In the third stage of a servo's gearbox, this wheel takes 1.07 N·m at stall from a steel pinion and passes it to the larger pinion on which it is fixed. The driving pinion has 10 teeth, module 0.4, shift +0.45, 20° pressure angle and 3 mm long teeth, and stands 9.45 mm from the wheel's axis. The pinion that carries the wheel has 10 teeth of module 0.5, shift +0.45, turned down and ground to 5.0 mm over a 2.7 mm long end with a shoulder. On the other side, 11.0 mm from the axis, a 6.4 mm output shaft passes the wheel's rim. The ratio needed is 3.7:1, in grease, for 20,000 gearboxes a year.

Ten teeth at 3.7:1 give 37, and their plain centre distance is 9.40 mm. A shift of −0.325 instead of −0.45 moves the mesh out to the 9.45 mm asked for. I top the teeth at 15.3 mm, which leaves 0.15 mm to the output shaft.

The tooth load is 1.07 / 0.0074 = 145 N. On a 2.6 mm face that is about 470 MPa with the tooth form, so the wheel is 420 stainless, hobbed and then hardened.

A smooth press fit might slip, so the hole is broached to the carrying pinion's own tooth form. The flanks take the torque, and the ground tips, 0.025 mm tight, centre the wheel. A 0.15 mm lead-in starts the press. The pinion's end stands 0.1 mm proud as the thrust face.

The model, in build123d:

```python
"""Third wheel."""

import math
from collections import namedtuple
from build123d import *

Gear = namedtuple("Gear", "module teeth shift backlash topped", defaults=(0, None))
PRESSURE_ANGLE = 20
SHIFT = 0.45
SPREAD = 0.125
WHEEL_3 = Gear(0.4, 37, SPREAD - SHIFT, 0.025, 15.3)
PINION_3 = Gear(0.5, 10, SHIFT)


def tip_d(gear):
    return gear.topped or gear.module * (gear.teeth + 2 + 2 * gear.shift)


def root_d(gear):
    return gear.module * (gear.teeth - 2.5 + 2 * gear.shift)


STUB_PRESS = 0.025
PROUD = 0.1
WHEEL_3_T = 2.6
MOUTH = 0.15
Pinion = namedtuple("Pinion", "gear length stub_d stub_l pilot")  # the stub is the turned-down end, ground after hardening, that goes into the wheel, whose hole is broached from the pilot
THIRD = Pinion(PINION_3, 7.3, 5, WHEEL_3_T + PROUD, 4.4)


def toothed(gear, z=0.0, outside=None):
    """Involute teeth with one tooth on +x, topped at the diameter outside."""
    angle, pitch_r = math.radians(PRESSURE_ANGLE), gear.module * gear.teeth / 2
    base_r, root_r, tip_r = pitch_r * math.cos(angle), root_d(gear) / 2, (outside or tip_d(gear)) / 2
    thickness = gear.module * (math.pi / 2 + 2 * gear.shift * math.tan(angle)) - gear.backlash

    def flank(r, side):
        roll = math.acos(min(base_r / r, 1))
        half = thickness / 2 / pitch_r + math.tan(angle) - angle - math.tan(roll) + roll
        return (r * math.cos(half), side * r * math.sin(half))

    start = max(base_r, root_r)
    radii = [start + (tip_r - start) * f for f in (0, 0.15, 0.4, 0.7, 1)]
    with BuildSketch() as tooth:
        with BuildLine():
            for side in (1, -1):
                Spline([flank(r, side) for r in radii])
            ThreePointArc(flank(tip_r, 1), (tip_r, 0), flank(tip_r, -1))
            Polyline(flank(start, 1), flank(0.9 * root_r, 1), flank(0.9 * root_r, -1), flank(start, -1))
        make_face()
    with BuildSketch(Plane.XY.offset(z)) as teeth:
        Circle(root_r)
        with PolarLocations(0, gear.teeth):
            add(tooth.sketch)
    return teeth.sketch


def stub_hole(pinion, z=0.0):
    """The broached hole of a wheel: a press fit on the ground tips of its pinion's stub teeth, close on their flanks, and clear of their roots."""
    with BuildSketch(Plane.XY.offset(z)) as hole:
        add(toothed(pinion.gear, 0, pinion.stub_d - STUB_PRESS))
        Circle(pinion.pilot / 2)
    return hole.sketch


def turned(points):
    """A half section of (radius, height) points, to be revolved about z."""
    with BuildSketch(Plane.XZ) as section:
        with BuildLine():
            Polyline(points, close=True)
        make_face()
    return section.sketch


def stub_mouth(pinion, z):
    """The lead-in of a wheel's broached hole."""
    outer, inner = pinion.stub_d / 2 + MOUTH, pinion.pilot / 2
    return turned([(0, z), (outer, z), (inner, z - outer + inner), (0, z - outer + inner)])


gear = WHEEL_3
thickness = WHEEL_3_T
pinion = THIRD

with BuildPart() as wheel:
    extrude(toothed(gear), thickness)
    extrude(stub_hole(pinion), thickness, mode=Mode.SUBTRACT)
    revolve(stub_mouth(pinion, thickness), Axis.Z, mode=Mode.SUBTRACT)

result = wheel.part
```
